Operators want to watch the head of a 100 W CO2 laser through the front of its lid. We need the pane that closes each viewing opening from inside and keeps scattered laser light in.

The opening is 630 mm wide and 96 mm high, with full round ends, in flat 1 mm steel. From its centre the steel stays flat for 75 mm up and down. The next opening's centre is 706 mm away. Behind the steel the head passes at a distance of 23 mm. Nothing may show on the outside of the lid. The lid gets slammed, and the workshop's temperature swings by 20 °C. Three per machine, 360 a year.

Acrylic is clear to the eye but absorbs the CO2 laser's infrared light, so it blocks scatter. It wouldn't withstand the full beam for long. It also takes knocks better than glass.

The pane is 654 x 120 mm, which laps the opening by 12 mm at the long sides and at the ends. That fits the flat part of the lid and leaves 52 mm between neighbours. The corners have a 20 mm radius; they lie hidden behind the steel, so they needn't follow the round ends. At 3 mm thick it stays well clear of the head.

Over 20 °C the pane grows about 0.8 mm more than the steel. Screws would crack it, so acrylic foam tape holds it in the lap, gives with the growth and leaves the outside clean. Laser cutting leaves smooth edges.

The model, in FreeCAD:

```python
"""Window."""

import FreeCAD as App
import Part
from FreeCAD import Vector

WINDOW = (630, 96)
PANE_LAP = 12
PANE_T = 3

w = WINDOW[0] + 2 * PANE_LAP
h = WINDOW[1] + 2 * PANE_LAP

pane = Part.makeBox(w, PANE_T, h, Vector(-w / 2, 0, -h / 2))
corners = [e for e in pane.Edges if abs(e.BoundBox.YLength - PANE_T) < 0.01]
pane = pane.makeFillet(20, corners)

result = pane
Part.show(result)
```
